A pool robot's collector drive sits in a round plate that passes through the wall of a float. This part locks the plate from inside, in the dry.

Datum: the drive's axle on the wall's wet face; depth runs into the float, height upward.

- The wall is 2.5 mm thick and leans 0.7° toward the wet side as it rises. It ends in a roof over the water, whose dry top is 36.5 mm above the axle. The plate's neck is 34.8 mm across and reaches 9 mm deep.
- The neck has two upright slots, with flats 29.6 mm apart. They are open from 2.2 mm deep to a ramp that is 5.5 mm deep at axle height and runs 3° deeper upward.
- Draw the plate into the float, against the O-ring under its flange, and stop it turning under 0.3 N m.
- Access is from above only. A boss for a 2.9 mm upright screw stands on the roof and tops out 46 mm above the axle, 3.9 mm to the wet side of the datum.
- 30,000 a year.

With access only from above, the part has to tighten sideways while it is pushed down. I make it a fork whose legs run in the neck's two slots. It is 3.1 mm thick beside the axle and tapers at 3°, so each millimetre of travel draws the plate in by 0.05 mm. So shallow a ramp doesn't slide back by itself; the screw keeps it down and stops the fork turning.

At 3 mm the lug would land on the boss just as the ramps fill the slots, so a wall or fork that is 0.1 mm thin would leave the plate's flange 0.1 mm off the wall, on its O-ring alone. At 3.1 mm the fork tightens 1.9 mm above the boss, and that travel takes up the 0.1 mm. Nothing then stands under the lug. It is 12 mm wide and 2.3 mm thick at its root, 5.9 mm from the screw, so about 80 N brings it to the 45 MPa at which ASA yields, and a tightened screw pulls harder. So the fork is pressed home by the top of its tongue, and the screw is driven only until its head meets the lug.

The legs stand 0.1 mm off the neck's flats. Those flats are 18 mm long, so 0.3 N m becomes a couple of about 16 N, which legs 11 mm wide take easily. The fork hands the torque on to the screw, 48 mm above the axle, as about 6.3 N sideways.

Above the neck the legs join, and a narrow tongue climbs to a lug that reaches over the wall to the screw. The lug's hole is a slot open at its end, so the mould needs no slide for it.

It is injection moulded in ASA, with the flat face that lies on the wall as the parting and the ramps in the core.

The model, in CadQuery:

```python
"""Plate wedge. A fork that is pushed down into the slots of the drive plate's neck, inside the float: it draws the plate onto the wall and keeps it from turning. A screw holds it down.

Drawn in the robot's coordinates: the keels lie on z = 0, x = 0 is midway between the floats and the bow points to -y.
It is drawn with its lug on the boss, 1.9 below where it tightens.
The brief's datum is at (93.9, -160, 94); depth runs toward +x and height toward +z. The tunnel is the water's way between the floats."""

import math
import cadquery as cq

WALL = 2.5
ROOF = 128  # underside of the plate that bridges the floats
FLOAT_IN = (95, 93.5)
COLLECTOR_Y = -160
COLLECTOR_Z = 94
PLATE_HOLE_D = 35  # no slide can work between the floats, so an angle head drills this hole
PLATE_D = 56
NECK_FLAT = 14.8
WEDGE_T, WEDGE_ANGLE, WEDGE_HALF, WEDGE_LEG = 3.1, 3, 26, 20  # its thickness is that beside the axle, 0.1 more than the slots leave over the wall, so that it tightens before its lug lands
WEDGE_SCREW, WEDGE_SEAT = (90, COLLECTOR_Y), 140


def both_sides(half):
    """A whole outline from its right half."""
    return [*half, *[(-p[0], *p[1:]) for p in reversed(half)]]


def rounded(corners):
    """The sketch inside anticlockwise corners (x, y, radius)."""
    points = [(x, y) for x, y, _ in corners]
    sketch = cq.Sketch().polygon([*points, points[0]])
    for x, y, r in corners:
        if r:
            sketch = sketch.reset().vertices(cq.selectors.NearestToPointSelector((x, y, 0))).fillet(r)
    return sketch.reset()


def wall_x(wall, z):
    return wall[0] + (wall[1] - wall[0]) * z / ROOF


TUNNEL = cq.Plane(
    origin=(wall_x(FLOAT_IN, COLLECTOR_Z), COLLECTOR_Y, COLLECTOR_Z),
    xDir=(0, 1, 0),
    normal=(ROOF, 0, FLOAT_IN[0] - FLOAT_IN[1]),
)  # on the tunnel's right wall, at the axle; z looks into the float


def wedge_ramp(back, half):
    """Inside the tunnel's right wall, in that wall's frame: what lies between a depth and the wedge's ramp."""
    ramp = lambda y: (y, WALL + WEDGE_T + y * math.tan(math.radians(WEDGE_ANGLE)))
    low, knee, top = -WEDGE_LEG, 12, WEDGE_SEAT + WALL - COLLECTOR_Z
    side = [(low, back), ramp(low), ramp(knee), (top, ramp(knee)[1]), (top, back)]
    return cq.Workplane("YZ").polyline(side).close().extrude(half, both=True)


shoulder, top, tab, wall = PLATE_HOLE_D / 2 + 9, WEDGE_SEAT + WALL - COLLECTOR_Z, 6, wall_x(FLOAT_IN, WEDGE_SEAT) + WALL

# the fork, from the top of its gap down the leg and up the outside
outline = rounded(both_sides([
    (NECK_FLAT + 0.1, PLATE_HOLE_D / 2 + 1, 8),
    (NECK_FLAT + 0.1, 6 - WEDGE_LEG, 5),
    (NECK_FLAT + 0.1 + 2.9 * 6 / 9, -WEDGE_LEG, 0),  # the gap flares toward the tips
    (WEDGE_HALF, -WEDGE_LEG, 3),
    (WEDGE_HALF, shoulder, 10),
    (tab + 1, shoulder + 4, 4),
    (tab + 1, top, 0.5),
]))
fork = (
    cq.Workplane("XY", origin=(0, 0, WALL))
    .placeSketch(outline)
    .extrude(2 * WEDGE_T, taper=1.3)
    .intersect(wedge_ramp(WALL, PLATE_D))
)

# the lug, a little larger where it meets the fork
lug_x = WEDGE_SCREW[0] - 3.5
lug = (
    cq.Workplane("YZ", origin=(lug_x, COLLECTOR_Y, WEDGE_SEAT + 1.1))
    .rect(2 * (tab - 0.04), 2.2 - 2 * 0.04)
    .workplane(offset=wall + 1 - lug_x)
    .rect(2 * (tab + 0.06), 2.2 + 2 * 0.06)
    .loft(ruled=True)
)

# the screw's slot, open at the lug's end
slot = (
    cq.Workplane("XY", origin=(WEDGE_SCREW[0] - 5, COLLECTOR_Y, WEDGE_SEAT - 1))
    .slot2D(2 * 5 + 3.2, 3.2)
    .extrude(5)
)

wedge = cq.Workplane(obj=fork.val().moved(cq.Location(TUNNEL))).union(lug).cut(slot)

result = wedge
```
